The cabinet of a self-driving vehicle has two long rails under its deck, 30 mm square, with inner faces 429 mm apart. Four cross rails tie them together, level with their tops. Measure from mid-length and from the top face.

Two of the four also hold down the plate under a robot arm. Three M8 screws, at -85, 0 and 85 mm, go up from below into blind threads in that plate; their heads are 13 mm across. When the arm stretches out, it pulls one rail upward with about 1600 N, shared by the three screws.

Leads run across the cabinet 35 mm below the top face, so stay above them. It is dry indoors. All four should be the same piece: 1200 a year.

Square tube, 30 x 30 x 2 mm in S235, matches the long rails and leaves 5 mm above the leads. It is sawn to 429 mm, drilled in a jig, welded between the rails and coated with the frame.

A screw head can't clamp on the lower wall without crushing the tube. So each screw passes a 9 mm hole in the top wall only, and its head sits inside. A 14.5 mm hole in the wall below lets the 13 mm head and the key through.

I check the middle hole as if the ends were free to turn. Each end takes 800 N, so the moment is 800 x 0.2145 - 533 x 0.085 = 126 N m. With both holes taken out, the section has about 1130 mm3, which gives 110 MPa, under half of the yield strength. All four rails get the holes, though two don't use them, because one jig and one piece are simpler.

The model, in OpenSCAD:

```openscad
// Cross rail. It lies along z, with z = 0 at mid-length; +x is up, and the top face is at x = 15.

$fn = 96;
eps = 0.01;

CLEAR_M8 = 9;  // ISO 273 medium
TUBE = 30;
TUBE_WALL = 2;
RAIL_ACCESS = 14.5;  // for the heads of the M8 screws that hold deck and arm plate from below
RAIL_Y = 229.5;
ARM_PLATE_BOLTS = [-85, 0, 85];  // along the rail
INNER_Y = RAIL_Y - TUBE / 2;

module rounded_square(size, r) {
    offset(r = r)
        square(size - 2 * r, center = true);
}

// Hole through one wall of the tube, on the side that faces the given angle.
module wall_hole(angle, z, d) {
    rotate([0, 0, angle])
        translate([TUBE / 2 - TUBE_WALL - eps, 0, z])
            rotate([0, 90, 0])
                cylinder(d = d, h = TUBE_WALL + 2 * eps);
}

// Square tube along z, with holes in its +x wall; through the wall behind them, the screws go in.
module frame_tube(start, end, holes, d, access) {
    difference() {
        translate([0, 0, start])
            linear_extrude(height = end - start)
                difference() {
                    rounded_square(TUBE, 2 * TUBE_WALL);
                    rounded_square(TUBE - 2 * TUBE_WALL, TUBE_WALL);
                }
        for (z = holes) {
            wall_hole(0, z, d);
            wall_hole(180, z, access);
        }
    }
}

frame_tube(-INNER_Y, INNER_Y, ARM_PLATE_BOLTS, CLEAR_M8, RAIL_ACCESS);
```
